One piece carries the steering horn of a model-car servo and is its last gear. Heights are from its underside.

- Drive: 9-tooth pinion, module 0.8, shifted out 0.4, 11.23 away, height 0.8 to 5.1, under a 15.6 wheel. Stall is 0.73 N m.
- Lower bearing 5 x 9 x 2.5: outer ring in this piece, from 0.
- Upper bearing 6 x 10 x 3: inner ring on this piece, 8.0 to 11.0.
- Horn: 23 teeth, 5.9 across, 11.75 to 15.25, with a 3 mm tapping screw; 36 N pull.
- Potentiometer shaft from below: 3 mm with flats 2 apart, up to 5.95. No play allowed.
- Stops in the housing: two faces 1.4 past the axis toward the pinion, from 5.2 out to either side, lower edge at 5.95. They must limit travel to 90 degrees each way.
- End wall 8.1 from the axis, opposite the pinion.

Mass matters. 20,000 a year.

At 0.73 N m the teeth carry 0.73 / 0.0076 = 96 N, and the hollow spline sees about 26 MPa in torsion. Glass-filled nylon should bear both at a fraction of steel's mass, and moulding makes gear, stop and spline in one shot.

The wheel has 19 teeth and is 15.9 across, just inside the end wall. It is 4.8 thick, which makes room for the lower bearing's seat. A lug 2.8 wide has its flanks 1.4 from the axis, so it meets the stops at 90 degrees. The two tooth gaps under it never mesh and are filled.

A 6.5 collar bears on the upper bearing's inner ring only, and the lug stays 0.25 lower. The potentiometer's socket has crush ribs 1.9 apart for flats of 2.0, which takes out the play. The horn screw's bore is 7 deep and stops 2 mm above the socket.

The model, in CadQuery:

```python
"""Output gear."""

from math import acos, cos, hypot, pi, radians, sin, sqrt, tan
import cadquery as cq

HEIGHT = 31.8
DRAFT = 0.5
FIT = 0.1  # play a side between moulded faces
LEAD_IN = 0.3
ROOT_R = 0.25
DECK = 17.4
THRUST_HIGH = 0.2
NYLON_PLAY = (0.03, 0.25)  # backlash once conditioned, and the play under the mating tips in modules
MESH_4 = (0.8, 9, 19, 0.85, 0.4, 0.1, *NYLON_PLAY)  # gear 3 to the output
PRESSURE_ANGLE = 20
FACE_1, FACE_2, FACE_3, FACE_4, OVERHANG = 0.8, 1.8, 2.6, 4, 0.8  # the output wheel reaches below its pinion
END_PLAY = 0.15
GEAR_END_PLAY = 0.2  # of the gears on their pins, under the roof's bosses
WHEEL_GAP, FAST_GAP = 0.3, 0.35  # the second over gear 1, whose rim may float 0.2 and rock 0.06, and gear 2's rock 0.04
PIN_END_PLAY = 0.3


def centres(mesh):
    return mesh[0] * (mesh[1] + mesh[2]) / 2


GEAR_1_Z = DECK + THRUST_HIGH
GEAR_2_Z = GEAR_1_Z + FACE_1 + FAST_GAP
GEAR_3_Z = GEAR_2_Z + FACE_2 + WHEEL_GAP
OUTPUT_Z = GEAR_3_Z - OVERHANG
WHEEL_4_TOP = GEAR_3_Z + FACE_4
WHEEL_3_Z = WHEEL_4_TOP + WHEEL_GAP
TRAIN_TOP = WHEEL_3_Z + FACE_3
BOSS_Z = TRAIN_TOP + GEAR_END_PLAY
UPPER_BEARING, LOWER_BEARING = (6, 10, 3), (5, 9, 2.5)  # MR106ZZ, shielded against dust, and MR95, which bears 110 N of its static 168
UPPER_BEARING_Z = BOSS_Z + FIT
SEAT_PRESS, JOURNAL_SLIP = 0.04, 0.02  # on diameter: outer rings are pressed into full round seats, inner rings slide on their journals
RING = 0.45
RELIEF = 0.1
SPLINE_D, SPLINE_ROOT_D, SPLINE_TEETH, SPLINE_PROUD = 5.9, 5.3, 23, 3.5  # 23-tooth servo horn spline, parallel
HORN_BORE, HORN_MOUTH, CROWN_R = 2.5, 0.2, 0.8
HORN_BORE_DEEP = 7  # for a 3 mm tapping screw
MARK_D, MARK_R, MARK_ANGLE = 0.7, 2.1, 225  # index mark for the horn
COLLAR_D = 6.5
LUG_WIDE, LUG_REACH, LUG_HIGH = 2.8, 7.3, 2.8  # lower than the collar, so that it passes under the bearing's outer ring
POT_SHAFT_D = 3
POT_FLATS = 2
POT_SHAFT_TOP = 26
POT_PLAY = 0.2  # on diameter, round neck and shaft: the output gear centres the potentiometer before its screw is driven
GRIP, GRIP_PITCH, GRIP_LEAD = 0.1, 1.3, 0.8  # crush ribs on the flats: how tight, how far apart, and their lead-in


def lean(rise, angle=DRAFT):
    return rise * tan(radians(angle))


def bore(d, depth, mouth=LEAD_IN, angle=0):
    """A hole from z = 0, upward or downward, with a chamfer at its mouth."""
    way = 1 if depth > 0 else -1
    return (
        cq.Workplane("XZ")
        .polyline([(0, 0), (d / 2 + mouth, 0), (d / 2, way * mouth), (d / 2 - lean(abs(depth) - mouth, angle), depth), (0, depth)])
        .close()
        .revolve(360, (0, 0, 0), (0, 1, 0))
    )


def toothed(mesh, side, first):
    """Involute outline of the pinion (side 1) or the wheel (-1); one tooth is centred on the angle first.
    Each root is one full round, tangent to the flanks where the mating tips leave them."""
    module, (addendum, shift, bias, backlash, tip_play), (teeth, mates) = mesh[0], mesh[3:], mesh[1:3][::side]
    alpha, pitch_r, mate_r, step = radians(PRESSURE_ANGLE), module * teeth / 2, module * mates / 2, 2 * pi / teeth
    tip_r, mate_tip = pitch_r + module * (addendum + side * shift), mate_r + module * (addendum - side * shift)
    base_r, root_r = pitch_r * cos(alpha), centres(mesh) - mate_tip - module * tip_play
    start_r = hypot(base_r, centres(mesh) * sin(alpha) - sqrt(mate_tip**2 - (mate_r * cos(alpha)) ** 2))
    thick = module * (pi / 2 + 2 * side * shift * tan(alpha)) - side * bias - backlash / 2
    involute = lambda angle: tan(angle) - angle
    half = lambda r: thick / (2 * pitch_r) + involute(alpha) - involute(acos(base_r / r))
    polar = lambda r, angle: cq.Vector(r * cos(angle), r * sin(angle), 0)
    radii = [start_r + (tip_r - start_r) * t for t in (0, 0.08, 0.3, 0.6, 1)]
    half_gap, slope = step / 2 - half(start_r), acos(base_r / start_r)
    handle = 4 / 3 * (start_r * cos(half_gap) - root_r) / cos(half_gap + slope)  # brings the root's curve down to root_r
    outline = cq.Workplane()
    for k in range(teeth):
        middle = radians(first) + k * step
        rising = [polar(r, middle - half(r)) for r in radii]
        falling = [polar(r, middle + half(r)) for r in reversed(radii)]
        near, far = middle + half(start_r), middle + step - half(start_r)
        root = [falling[-1], falling[-1] - polar(handle, near - slope), polar(start_r, far) - polar(handle, far + slope), polar(start_r, far)]
        outline = outline.spline(rising).threePointArc(polar(tip_r, middle), falling[0]).spline(falling).bezier(root)
    return outline.close()


def wheel(mesh, toward):
    """A gap points toward the pinion."""
    return toothed(mesh, -1, toward + 180 / mesh[2])


at = lambda z: cq.Workplane("XY", origin=(0, 0, z - OUTPUT_Z))
collar_top, top = UPPER_BEARING_Z - END_PLAY, HEIGHT + SPLINE_PROUD
socket_z, mouth, throat = LOWER_BEARING[2] + 2 * RELIEF, POT_FLATS + 2 * LEAD_IN, POT_FLATS - 2 * GRIP
polar = lambda d, angle: (d / 2 * cos(radians(angle)), d / 2 * sin(radians(angle)))

gear = wheel(MESH_4, 0).extrude(WHEEL_4_TOP - OUTPUT_Z)
# The two gaps under the lug never mesh, and are filled
gear = gear.union(
    cq.Workplane()
    .center(-LUG_REACH / 2, 0)
    .rect(LUG_REACH, 2 * LUG_REACH * sin(2 * pi / MESH_4[2]))
    .extrude(WHEEL_4_TOP - OUTPUT_Z)
)

# Collar under the bearing, stop lug and journal
journal_r, lead_in = (UPPER_BEARING[0] - JOURNAL_SLIP) / 2, (UPPER_BEARING[0] - JOURNAL_SLIP - SPLINE_D) / 4
neck = (
    cq.Workplane("XZ", origin=(0, 0, -OUTPUT_Z))
    .polyline([
        (0, WHEEL_4_TOP),
        (COLLAR_D / 2 + lean(collar_top - WHEEL_4_TOP), WHEEL_4_TOP),
        (COLLAR_D / 2, collar_top),
        (journal_r, collar_top),
        (journal_r, HEIGHT - lead_in),
        (journal_r - lead_in, HEIGHT),
        (0, HEIGHT),
    ])
    .close()
    .revolve(360, (0, 0, 0), (0, 1, 0))
)
gear = gear.union(neck).edges(cq.selectors.NearestToPointSelector((0, 0, WHEEL_4_TOP - OUTPUT_Z))).fillet(ROOT_R)
gear = gear.union(at(WHEEL_4_TOP).center(-LUG_REACH / 2, 0).rect(LUG_REACH, LUG_WIDE).extrude(LUG_HIGH, taper=DRAFT))

# Spline, with a rounded crown
pitch = 360 / SPLINE_TEETH
tooth = [(SPLINE_ROOT_D, -0.4), (SPLINE_D, -0.1), (SPLINE_D, 0.1), (SPLINE_ROOT_D, 0.4)]
crown = at(HEIGHT).circle(UPPER_BEARING[0] / 2).extrude(SPLINE_PROUD).faces(">Z").edges().fillet(CROWN_R)
gear = gear.union(
    at(HEIGHT)
    .polyline([polar(d, (k + share) * pitch) for k in range(SPLINE_TEETH) for d, share in tooth])
    .close()
    .extrude(SPLINE_PROUD)
    .intersect(crown)
)
gear = gear.cut(bore(HORN_BORE, -HORN_BORE_DEEP, HORN_MOUTH, DRAFT).translate((0, 0, top - OUTPUT_Z)))
gear = gear.cut(at(top).sphere(MARK_D / 2).translate((*polar(2 * MARK_R, MARK_ANGLE), 0)))

# From below: bearing seat, and a socket whose crush ribs grip the potentiometer's flats without play
gear = gear.cut(bore(LOWER_BEARING[1] - SEAT_PRESS, LOWER_BEARING[2]))
gear = gear.cut(cq.Workplane(origin=(0, 0, LOWER_BEARING[2])).circle(LOWER_BEARING[1] / 2 - RING).extrude(2 * RELIEF))
socket_deep = POT_SHAFT_TOP + PIN_END_PLAY - OUTPUT_Z - socket_z
floor = cq.Workplane(origin=(0, 0, socket_z))
ribs = (
    cq.Workplane(origin=(0, 0, socket_z))
    .rarray(POT_FLATS - GRIP + 2 * ROOT_R, GRIP_PITCH, 2, 2)
    .circle(ROOT_R)
    .extrude(socket_deep)
)
socket = (
    floor.circle((POT_SHAFT_D + POT_PLAY) / 2)
    .extrude(socket_deep)
    .intersect(cq.Workplane(origin=(0, 0, socket_z)).rect(POT_FLATS + POT_PLAY, 2 * POT_SHAFT_D).extrude(socket_deep))
    .cut(ribs)
)
gear = gear.cut(socket)
funnel = (
    cq.Workplane("XZ", origin=(0, 0, socket_z))
    .polyline([(-mouth / 2, 0), (mouth / 2, 0), (throat / 2, GRIP_LEAD), (-throat / 2, GRIP_LEAD)])
    .close()
    .extrude(POT_SHAFT_D, both=True)
    .intersect(cq.Workplane().circle((POT_SHAFT_D + POT_PLAY) / 2).extrude(socket_z + GRIP_LEAD))
)
gear = gear.cut(funnel)

result = gear
```
